- Separates two 14.00 mm ports at 14.25 pitch in a transceiver cage, and ties roof to floor. Module springs push with up to 9 N at the mouth.
- Positions in mm behind the mouth and above the board.
- Roof: underside 9.45, 0.25 thick. Slots 0.35 wide: 1.2 long at 1.0; 5.0 long at 11.6 and 31.8.
- Floor: top 0.5, 0.25 thick, ends at 30.8. Slots 0.35 wide: 4.0 long at 3.8; 2.05 long at 12 and 22. Slots for folding: 1.2 x 0.45 at 8.3, where a 0.05 foil lies beneath and must be held; 3.2 x 0.75 at 25.0.
- Rear wall: inner face 48.8, 0.25 thick, slot 0.45 wide from 1.4 to 6.0 high. A 0.3 spring strip lies on it above 5.45 and must be kept there.
- Board from 10 back, plated holes 0.95–1.05 at 12, 22, 32, 40.3 and 44.7. The hole at 34.8 is shared from below: enter 1.3 at most.
- 300,000 a year, indoors.

14.25 less 14.00 leaves exactly 0.25 for the wall, so it is one flat sheet, in nickel silver that needs no plating. I pierce and blank it flat with straight tabs, because they must go through their slots before they are folded.

At the mouth a 0.8 key enters the roof and a 3.6 key the floor. Both are upset from 0.25 to 0.35 thick to fill their slots. I estimate 30 N for the top one against 9; a pull test must confirm it.

Four roof tabs are curled 15° past square, so that their tips bear. The floor tabs are flattened to 0.18, which leaves 0.07 over the board. The front one also clamps the foil.

Five pins have eyes 1.2 wide that close in the holes. Their shoulders stand on the board. The shared hole gets a 0.9 stub. Above 5.4 the rear edge steps in by 0.35 and traps the spring strip.

The model, in FreeCAD:

```python
"""Left divider."""

from math import cos, radians, sin, tan
import FreeCAD as App
import Part
from FreeCAD import Vector

T = 0.25
PORT_H, PORT_L = 8.95, 48.8  # SFP+ cage, SFF-8432
SILL = 0.5  # top face of the floor, over the board
ROOF = SILL + PORT_H
RELIEF = 0.4
SLOT_W = 0.35
SMALL_R = 0.2
PIN_L = 2.2
TIP_W = 0.4
PIN_ROOT_W = 0.8
SHOULDER_W = 1.8
EYE_Z, EYE_OUT, EYE_IN = -0.95, (0.6, 1.05), (0.3, 0.65)
STUB_L, EMI_PIN_X = 0.9, -34.8
PINS_B = [-12, -22, -32, -40.3, -44.7]
MIDDLE = -25.0
TOP_TABS, TOP_TAB_W, TOP_TAB_STEP, CURL = [-11.6, -31.8], 2.0, 1.3, 15  # pairs, curled past square until their tips bear
TOP_TAB = (T, 90 + CURL, T, T / tan(radians(CURL)))
FLOOR_TAB_L, FLOOR_TAB_W, FLOOR_TAB_STEP, FRONT_TAB_X = 0.7, 0.8, 1.0, -8.3
FLOOR_TAB_T = 0.18  # flattened as they are set, so that they stay clear of the board
REAR_TAB, REAR_TAB_W, REAR_TAB_Z = (0, 96, 0.4, 1.3), 1.8, 4.5  # a wider fold, as it lies along the grain
TOP_KEY_X, TOP_KEY_W, FLOOR_KEY_X, FLOOR_KEY_W = -1.0, 0.8, -3.8, 3.6
FOIL = 0.05  # spring-temper phosphor bronze
LEAF_T = 0.3
SEAT_Z, SEAT_PLAY = REAR_TAB_Z + REAR_TAB_W / 2, 0.05  # a step in the rear edge holds the spring strip
X, Y, Z = Vector(1, 0, 0), Vector(0, 1, 0), Vector(0, 0, 1)


def bent(profile, width, start, along, toward):
    """A bent strip, rooted in the wall. Its middle leaves start along one direction, and turns toward the other."""
    straight, angle, radius, leg = profile
    a = radians(angle)
    outer = radius + T
    across = along.cross(toward)

    def place(u, v, side=-1):
        return start + along * u + toward * v + across * (side * width / 2)

    def on_bend(r, turn, beyond=0, side=-1):
        return place(
            straight + r * sin(turn) + beyond * cos(turn),
            T / 2 + radius - r * cos(turn) + beyond * sin(turn),
            side,
        )

    outline = Part.Wire([
        Part.makePolygon([on_bend(radius, 0), place(-T, T / 2), place(-T, -T / 2), on_bend(outer, 0)]),
        Part.Arc(on_bend(outer, 0), on_bend(outer, a / 2), on_bend(outer, a)).toShape(),
        Part.makePolygon([on_bend(outer, a), on_bend(outer, a, leg), on_bend(radius, a, leg), on_bend(radius, a)]),
        Part.Arc(on_bend(radius, a), on_bend(radius, a / 2), on_bend(radius, 0)).toShape(),
    ])
    strip = Part.Face(outline).extrude(across * width)
    corners = []
    for side in (-1, 1):
        tip = on_bend(radius + T / 2, a, leg, side)
        corners.append(min(strip.Edges, key=lambda edge: edge.CenterOfMass.distanceToPoint(tip)))
    return strip.makeFillet(SMALL_R, corners)


def half_plate(wire):
    """Half the thickness of the sheet, from an outline in the middle plane."""
    return Part.Face(wire).extrude(Vector(0, -T / 2, 0))


def half_block(width, height, x, z):
    """A rectangle of half the thickness, centred on x, that stands on z."""
    return Part.makeBox(width, T / 2, height, Vector(x - width / 2, -T / 2, z))


def half_prong(x, bottom):
    """A round-tipped prong of half the thickness, rooted in the wall."""
    r = TIP_W / 2
    left, right = Vector(x - r, 0, bottom + r), Vector(x + r, 0, bottom + r)
    sides = Part.makePolygon([left, Vector(x - r, 0, SILL + T), Vector(x + r, 0, SILL + T), right])
    tip = Part.Arc(right, Vector(x, 0, bottom), left).toShape()
    return half_plate(Part.Wire([sides, tip]))


def half_eye(x, radii):
    """An upright ellipse of half the thickness, at the eye of a pin."""
    rx, rz = radii
    ellipse = Part.Ellipse(Vector(x, 0, EYE_Z + rz), Vector(x + rx, 0, EYE_Z), Vector(x, 0, EYE_Z))
    return half_plate(Part.Wire([ellipse.toShape()]))


# A divider's tabs under the floor: (place, side that it is folded to, thickness under it). The front one also clamps the foil under the floor.
floor_tabs = [(MIDDLE - FLOOR_TAB_STEP, Y, T), (MIDDLE + FLOOR_TAB_STEP, -Y, T), (FRONT_TAB_X, -Y, T + FOIL)]

tabs = [(TOP_TAB, TOP_TAB_W, Vector(x + dx, 0, ROOF), Z, -Y) for x in TOP_TABS for dx in (-TOP_TAB_STEP, TOP_TAB_STEP)]
tabs += [((grip - T, 90, T, FLOOR_TAB_L), FLOOR_TAB_W, Vector(x, 0, SILL), -Z, side) for x, side, grip in floor_tabs]
tabs += [(REAR_TAB, REAR_TAB_W, Vector(-PORT_L, 0, REAR_TAB_Z), -X, Y)]

# Half the thickness of the wall, with room for the rear spring
seat_x = -PORT_L + LEAF_T + SEAT_PLAY
half = half_plate(Part.makePolygon([
    Vector(0, 0, SILL),
    Vector(0, 0, ROOF),
    Vector(seat_x, 0, ROOF),
    Vector(seat_x, 0, SEAT_Z),
    Vector(-PORT_L, 0, SEAT_Z),
    Vector(-PORT_L, 0, SILL),
    Vector(0, 0, SILL),
]))

# Eye-of-needle pins, on shoulders that stand on the board
pins = []
for x in PINS_B:
    pins += [
        half_block(SHOULDER_W, SILL + RELIEF, x, 0),
        half_prong(x, -PIN_L),
        half_block(PIN_ROOT_W, -2 * EYE_Z, x, EYE_Z),
        half_eye(x, EYE_OUT),
    ]

# The short EMI pin
pins.append(half_prong(EMI_PIN_X, -STUB_L))

half = half.multiFuse(pins).removeSplitter()
for x in PINS_B:
    half = half.cut(half_eye(x, EYE_IN))

divider = half.fuse(half.translated(Vector(0, T / 2, 0))).removeSplitter()

for tab in tabs:
    divider = divider.fuse(bent(*tab))

for width, x, z in ((TOP_KEY_W, TOP_KEY_X, ROOF), (FLOOR_KEY_W, FLOOR_KEY_X, SILL - T)):
    divider = divider.fuse(Part.makeBox(width, SLOT_W, T, Vector(x - width / 2, -SLOT_W / 2, z)))

for x, _, grip in floor_tabs:
    divider = divider.cut(
        Part.makeBox(
            FLOOR_TAB_W,
            4 * FLOOR_TAB_L,
            T,
            Vector(x - FLOOR_TAB_W / 2, -2 * FLOOR_TAB_L, SILL - grip - FLOOR_TAB_T - T),
        )
    )

result = divider.removeSplitter()
Part.show(result)
```
